This shaft carries the drive of a changeover switch to its contacts, turning 60° either way from the middle. Eight hubs and some spacers are threaded onto it between 4 and 162 mm from the base: three cams, a damper, two bevel gears, a detent star and the driver, the smallest hub 17 across, with bores made to suit the shaft; star, gears and driver must not go on in a wrong position. It runs in two bronze bushes of 10 mm bore, one from 0 to 4 and one from 162.2 to 178.2, the latter in a part that turns separately. Torque reaches 32 N m if the motor stalls; production is 500 a year.

Eight hubs on one shaft would mean many keys and keyways, so the section itself should drive. Bright hexagon bar, 12 across flats, does that over the full 158 mm with no milling of seats. In C45 the stall torque gives 32,000 / (0.188 × 12³) = 99 MPa in shear, well below yield. Its corners measure under 14, so even the 17 mm hub keeps a wall of 1.5.

A hexagon fits in six positions, though, and a bevel gear that is 60° out would close the wrong contacts. One corner is therefore milled flat along the whole length, and the matching bores go on only one way.

Both ends are turned to 9.95 for the bushes. The front journal ends 0.2 short of its bush's end. A short cone at the rear of the hexagon leads it into the hubs, because the shaft is pushed through the stack once that is in place.

Zinc plating is enough inside the cabinet.

CAD program (OpenSCAD, mm):

```openscad
// Output shaft. Hexagon bar, with a journal behind and a pilot in front, which runs in the bush of the part that turns separately (WINDER in the names below). A cone leads the hexagon into the hubs.

$fn = 96;

SHAFT_HEX = 12;
SHAFT_JOURNAL = 10;
SHAFT_LEAD = 1.5;
END_FLOAT = 0.2;
DRIVER_LEVEL = 158;
DRIVER_T = 4;
PILOT_BUSH_L = 15;
WINDER_REAR = DRIVER_LEVEL + DRIVER_T + END_FLOAT + 1;
TRIP_LEVEL = 4;
eps = 0.01;

// Revolves corners (radius, z) about the z axis.
module turned(profile) {
    rotate_extrude() polygon(profile);
}

// The corner on +x is flattened, so that a hub goes on only one way.
module keyed_hexagon(flats, z0, z1) {
    translate([0, 0, z0])
        linear_extrude(z1 - z0)
            difference() {
                circle(r = flats / sqrt(3), $fn = 6);
                translate([flats + 0.1, 0]) square(flats, center = true);
            }
}

r = SHAFT_JOURNAL / 2 - 0.025;
top = DRIVER_LEVEL + DRIVER_T;
end = WINDER_REAR + PILOT_BUSH_L - END_FLOAT;

union() {
    difference() {
        keyed_hexagon(SHAFT_HEX, TRIP_LEVEL, top);
        turned([
            [r + 0.7 - eps, TRIP_LEVEL - eps],
            [r + 0.7 + SHAFT_LEAD + eps, TRIP_LEVEL - eps],
            [r + 0.7 + SHAFT_LEAD + eps, TRIP_LEVEL + SHAFT_LEAD + eps]
        ]);
    }
    turned([[0, 0.5], [r - 0.5, 0.5], [r, 1], [r, end - 0.5], [r - 0.5, end], [0, end]]);
}
```
